In a robot's wrist, a short hollow shaft takes torque from a splined tube and turns a bevel gear. Distances are in mm back from the point where the bevel gears' axes cross.

- Bevel gear: 35 bore, 10 mm keyway, its back at 45.5, with a 0.5 shim behind it
- Two bearings 35 × 55 × 10, at 46 to 56 and 230 to 240; the rear one is fitted from behind
- Tube with an internal involute spline, module 0.8, 40 teeth, engaged from 258 to 278
- Inside, a separate 18 mm shaft turns on a needle bearing of 24 outside at 32 to 44 and a ball bearing of 24 outside at 268 to 273
- 39 N m at peak, 2,340 rpm
- 300 needed each year

The rear bearing has to pass over the spline, and that sets the diameters. The spline's tips are at 33.6 mm, below the 35 mm bearing seat. Between the bearings the shaft grows to 40 mm, which gives each one a shoulder. A circlip holds the rear bearing.

The bore is 22 mm, 2 mm clear of the inner shaft all round. Its ends open to 24 mm: tight for the needle bearing, sliding for the ball bearing, which a circlip retains. Under the bevel gear's keyseat 1.8 mm of wall remain.

A relief 10 mm long and 29.9 mm in diameter lets the hob run out before the bearing seat. Torsion there is only 10 MPa at 39 N m.

The shaft is turned and bored from 42CrMo4, keyseated and hobbed. The bearing seats are then ground, since they set the bevel mesh.

CAD program (FreeCAD, mm):

```python
"""J5 bevel shaft."""

import FreeCAD as App
import Part
from FreeCAD import Vector
import math

LEAD = 0.5
TIGHT = 0.025
LIGHT = 0.01
SLIDE = 0.02
CIRCLIPS = {35: (33, 1.6), 40: (37.5, 1.85), 55: (52, 2), 24: (25.2, 1.3), 32: (33.7, 1.3)}  # DIN 471 on shafts, then DIN 472 in bores: groove diameter and width
KEYS = {14: (5, 1.9, 1.1), 20: (6, 2.5, 1.5), 35: (10, 3.7, 2.3), 55: (16, 4.7, 2.3)}  # DIN 6885-3 by shaft: width, depth in the shaft, height above it


def polar(radius, angle, z):
    return Vector(radius * math.cos(math.radians(angle)), radius * math.sin(math.radians(angle)), z)


def spun(corners):
    """A half section (r, z) revolved about the z axis."""
    points = [Vector(r, 0, z) for r, z in corners]
    face = Part.Face(Part.makePolygon(points + points[:1]))
    return face.revolve(Vector(0, 0, 0), Vector(0, 0, 1), 360)


def outer(start, outside):
    edges = [0, *(d / 2 for d, _ in outside), 0]
    points = []
    for r0, r1, z in zip(edges, edges[1:], [start, *(z for _, z in outside)]):
        c = min(LEAD, abs(r1 - r0) / 3)
        points += [(r0, z), (r1 - c, z), (r1, z + c)] if r1 > r0 else [(r0, z - c), (r0 - c, z), (r1, z)]
    return points[1:-1]


def inner(start, inside):
    points = [(d / 2, z) for (d, end), begin in zip(inside, [start, *(z for _, z in inside)]) for z in (begin, end)]
    (r0, z0), (r1, z1) = points[0], points[-1]
    return [(r0 + LEAD, z0), (r0, z0 + LEAD), *points[1:-1], (r1, z1 - LEAD), (r1 + LEAD, z1)]


BACKLASH, HOB_ROOM = 0.04, 10  # of the module, on each gear; the relief into which a spline's hob runs out


def groove(seat, z, d, width):
    r0, r1 = d / 2, seat / 2 + math.copysign(1, seat - d)
    return spun([(r0, z), (r1, z), (r1, z + width), (r0, z + width)])


def clip_groove(seat, z):
    return groove(seat, z, *CIRCLIPS[seat])


def hob_relief(module, count, z0):
    return groove(tip(module, count), z0 - HOB_ROOM, module * (count - 2.6), HOB_ROOM)


def keyseat(shaft, z, length):
    """A round-ended keyseat on the +x side."""
    width, depth, _ = KEYS[shaft]
    x, r, h = shaft / 2 - depth, width / 2, (length - width) / 2
    a, b = Vector(x, -r, z - h), Vector(x, r, z - h)
    c, d = Vector(x, r, z + h), Vector(x, -r, z + h)
    wire = Part.Wire([
        Part.Arc(a, Vector(x, 0, z - h - r), b).toShape(),
        Part.LineSegment(b, c).toShape(),
        Part.Arc(c, Vector(x, 0, z + h + r), d).toShape(),
        Part.LineSegment(d, a).toShape(),
    ])
    return Part.Face(wire).extrude(Vector(depth + 1, 0, 0))


def half_tooth(module, count, radius):
    """Half the angle that a 20 degree involute tooth takes at this radius."""
    involute = lambda a: math.tan(a) - a
    base = module * count / 2 * math.cos(math.radians(20))
    return math.degrees((math.pi / 2 - BACKLASH) / count + involute(math.radians(20)) - involute(math.acos(min(base / radius, 1))))


def tooth_gaps(m, n, z0, z1):
    """What the hob takes from a blank; a tooth stands on +x."""
    radii, edges = [m * (n / 2 + k) for k in (-1.25, 0, 1.1)], []
    flank = lambda k, way: [polar(r, 360 * k / n + way * half_tooth(m, n, r), z0) for r in radii]
    for k in range(n):
        rising, falling = flank(k, -1), flank(k, 1)[::-1]
        edges += [
            Part.Arc(*rising).toShape(),
            Part.LineSegment(rising[-1], falling[0]).toShape(),
            Part.Arc(*falling).toShape(),
            Part.LineSegment(falling[-1], flank((k + 1) % n, -1)[0]).toShape(),
        ]
    toothed = Part.Face(Part.Wire(edges)).extrude(Vector(0, 0, z1 - z0))
    return Part.makeCylinder(radii[-1] + m, z1 - z0, Vector(0, 0, z0)).cut(toothed)


def tip(module, count):
    return module * (count + 2)


MODULE, COUNT, Z0, Z1 = 0.8, 40, 255, 278  # the J5 spline
BEND_BEARINGS = (46, 230)
TWIST_BEARINGS = (32, 268)

outside = [(35 + LIGHT, 56), (40, BEND_BEARINGS[1]), (35 + LIGHT, Z0 - HOB_ROOM), (tip(MODULE, COUNT), Z1)]
inside = [(24 - TIGHT, 44), (22, TWIST_BEARINGS[1]), (24 + SLIDE, Z1)]

shaft = spun(outer(25, outside) + inner(25, inside)[::-1])
# The seam of the turned faces lies in a tooth gap, so that no tooth is split
shaft = shaft.rotated(Vector(0, 0, 0), Vector(0, 0, 1), 180 + 180 / COUNT)

for tool in (
    clip_groove(35, BEND_BEARINGS[1] + 10),
    clip_groove(24, TWIST_BEARINGS[1] + 5),
    hob_relief(MODULE, COUNT, Z0),
    tooth_gaps(MODULE, COUNT, Z0, Z1),
    keyseat(35, 35.5, 18),
):
    shaft = shaft.cut(tool)

result = shaft.removeSplitter()
Part.show(result)
```
